Pieces stacked on a turntable click together when set down, and this small part is the male half of the catch. It hangs from an aluminium piece whose underside is z = 0 and which has a 3 mm hole, 6.5 mm deep, for it. Below waits a sprung slider with an 8 mm hole. Its lip lies between z −0.15 and −2.2, and at rest the lip's edge stands 2 mm to one side of our part's axis. Pressed by 2 mm, the hole is concentric. Under the lip it widens to 9.5 mm, and there its wall stays at least 3.75 mm from our axis, at rest and pressed. The spring pushes with 3.8 N at rest and 6.4 N fully pressed. Beneath the slider there is a 5.5 mm hole from z −5 down to −7. Setting a piece down must open the catch by itself, without grease. If nothing else held the stack, the pull here would be 55 N. 900 a year.

All of it is round, so one chucking on the lathe makes it. Stainless 303 machines freely and survives rubbing on the slider without a coating that could wear off.

The head is 6.4 mm across. It passes the 8 mm hole with 0.8 mm all round when the slider is pressed, and overlaps the lip by 1.2 mm at rest. Its upper edge lies at z −2.4, 0.2 mm under the lip, so the catch always closes. The 3.6 mm neck clears the lip's edge by 0.2 mm.

Below the head a cone at 20° to the axis narrows to 3.6 mm, so the tip starts inside the lip's edge and pushes it aside. The cone also presses the slider onto the floor under it, which drags too. With dry friction of 0.3 at both places, 5.4 N of spring and tan 37° = 0.75, that takes 5.4 × 0.75 / (1 − 0.3 × 0.75) = 5.2 N, a light press of the hand that sets the piece down. The tip ends at z −6.55, 0.45 mm above the hole's floor. A knurled shank, 3.03 × 5 mm, presses into the 3 mm hole and carries 55 N at about 1 MPa.

CAD program (FreeCAD, mm):

```python
"""Latch stud."""

import math

import FreeCAD as App
import Part
from FreeCAD import Vector

EDGE_BREAK = 0.3
PRESS = 0.03  # the interference of a press fit
STUD_SHANK_D = 3
STUD_SHANK_L = 5
STUD_NECK_D = 3.6
STUD_HEAD_D = 6.4
STUD_NECK_L = 2.4
STUD_LAND = 0.3
STUD_RAMP = 20  # the cone's angle to its axis: it cams the slider aside even when dry
STUD_L = STUD_NECK_L + STUD_LAND + (STUD_HEAD_D - STUD_NECK_D) / 2 / math.tan(math.radians(STUD_RAMP))


def turned(section):
    """Revolves a half section, drawn as radius and height, about z."""
    points = [Vector(r, 0, z) for r, z in section]
    face = Part.Face(Part.makePolygon(points + points[:1]))
    return face.revolve(Vector(0, 0, 0), Vector(0, 0, 1), 360)


def latch_stud_section():
    shank, neck, head = (STUD_SHANK_D + PRESS) / 2, STUD_NECK_D / 2, STUD_HEAD_D / 2
    return [
        (0, -STUD_L),
        (neck, -STUD_L),
        (head, -STUD_NECK_L - STUD_LAND),
        (head, -STUD_NECK_L),
        (neck, -STUD_NECK_L),
        (neck, 0),
        (shank, 0),
        (shank, STUD_SHANK_L - EDGE_BREAK),
        (shank - EDGE_BREAK, STUD_SHANK_L),
        (0, STUD_SHANK_L),
    ]


stud = turned(latch_stud_section())

result = stud
Part.show(result)
```
